Each of a motor's nine stator teeth gets one winding, ready made and slid on from outside; that is 90,000 a year.

The tooth is 1.8 mm wide and 31.5 mm long, with 0.075 mm of film on each side and a half-round insulator of 0.975 mm radius over each end. Distances are from the shaft axis, along the tooth. The winding may lie between 7.25 mm and a round wall of 10.3 mm radius about that axis. The next winding starts at a plane 20° from the tooth's centre plane. On that plane, at each end of the steel, stands a plastic peg 1 mm wide, which reaches out to 8.1 mm from the axis and 1 mm into the slot. There is 3.7 mm of room ahead of the steel.

Behind it, 5.3 mm away, is a board 1 mm thick. Both wire ends go into its 0.7 mm holes, which lie 7.5 mm out and 1.27 mm to each side of the tooth's centre.

Three windings in series form a phase. One turn on every tooth gives about 0.0018 N m per ampere, and the motor must give 0.29 N m from 8.6 A.

The torque sets the least number of turns: 0.29 / (8.6 x 0.0018) = 18.7. I take 20, in thick wire, to keep the loss down. That is 0.45 mm copper at a pitch of 0.49 mm, which leaves room for enamel and a bonding coat.

The wire is wound on a mandrel and baked, so the coil keeps its shape without a bobbin. Its window is 2.05 mm wide, 0.05 mm clear of the film on each side, and the wire runs straight for at least 0.2 mm past each end of the steel before it bends. This lets it slide on by hand.

The slot is a wedge, so the five layers hold 6, 4, 4, 4 and 2 turns, lying in the grooves of the layer below. Only the first turn of the third layer and that of the fourth rest on a single wire, and the winding tension would pull them off it. The fourth layer's would then reach 10.42 mm from the axis, past the limit. So once the first layer is on, the mandrel's cheeks must close in along the straight sides, to 7.74 and 9.95 mm from the axis. Neighbouring coils stay about 0.1 mm apart, copper to copper, and the third layer's first turn clears the pegs by about 0.05 mm, copper to plastic. One tail rises straight into the board. The other is laid over the end turns, 4 mm behind the steel, to reach its hole.

The part in build123d (millimetres):

```python
"""Coil."""

from functools import cache
from math import radians, sin
from build123d import *

SHEETS = 90
SHEET_T = 0.35
STACK_AT = 8.8
TOOTH_W = 1.8
LINER_T = 0.075
COIL_PLAY, COIL_OVERHANG = 0.05, 0.2  # a baked coil slides on: it clears each liner, and runs straight past each end of the stack
WIRE_D, WIRE_PITCH, FIRST_U = 0.45, 0.49, 7.5  # the pitch leaves room for the enamel and its bonding coat
LAYERS = ((0, 1, 2, 3, 4, 5), (4.5, 3.5, 2.5, 1.5), (1, 2, 3, 4), (4.5, 3.5, 2.5, 1.5), (3, 4))  # each layer's turns, in pitches from FIRST_U
LIFTS = (0, 0, 0, 0, 0, 0.4, 0.5, 0.1, 0.1, 0.3, 0.6, 0.4, 0.6, 0.8, 1.1, 0.8, 0.7, 1.1, 1.2)  # each turn's rear bend, over the crossings below it
TAIL_LIFT, TAIL_BEND = 4, 0.6
RING_T = 1
RING_AT = 45.6
STACK_L = SHEETS * SHEET_T
SADDLE_R = TOOTH_W / 2 + LINER_T
FIRST_V, TAIL_END = SADDLE_R + COIL_PLAY + WIRE_PITCH / 2, RING_AT + RING_T - STACK_AT
COIL_TAILS = [(FIRST_U, -FIRST_V), (FIRST_U, FIRST_V)]


def coil_runs():
    """The straight runs of a coil in the order of winding, as (u, v, front end, rear end); z = 0 is the stack's front face.
    u runs outward along the tooth from the shaft's axis, v across it. Each layer lies in the grooves of the one below,
    but the first turn of the third layer and that of the fourth rest on one wire only."""
    turns = [(FIRST_U + place * WIRE_PITCH, FIRST_V + layer * WIRE_PITCH * sin(radians(60))) for layer, places in enumerate(LAYERS) for place in places]
    crossings = [TAIL_END, *(STACK_L + COIL_OVERHANG + lift for lift in LIFTS), STACK_L + TAIL_LIFT - TAIL_BEND]
    return [(u, side * v, -COIL_OVERHANG, crossings[k + (side > 0)]) for k, (u, v) in enumerate(turns) for side in (-1, 1)]


def end_tail():
    """The corners of the wire's end, which is laid over the coil toward the bore and rises into the ring board."""
    last, over = coil_runs()[-1][:2], STACK_L + TAIL_LIFT
    return [(*last, STACK_L), (*last, over), (*COIL_TAILS[1], over), (*COIL_TAILS[1], TAIL_END)]


@cache
def make_coil():
    """Twenty turns of self-bonding enamelled wire, wound and baked on a mandrel; it sits on the tooth on +x."""
    runs = coil_runs()
    with BuildPart() as coil:
        with BuildLine() as wire:
            for k, ((u, v, front, rear), after) in enumerate(zip(runs, runs[1:])):
                start, end, way = (front, rear, 1) if k % 2 else (rear, front, -1)
                Line((u, v, start), (u, v, end))
                TangentArc((u, v, end), (*after[:2], end), tangent=(0, 0, way))
            FilletPolyline(runs[-1][:3], *end_tail()[1:], radius=TAIL_BEND)
        with BuildSketch(Plane.XY.offset(TAIL_END)):
            with Locations(COIL_TAILS[0]):
                Circle(WIRE_D / 2)
        sweep(path=wire.wire())
    return coil.part


result = make_coil()
```
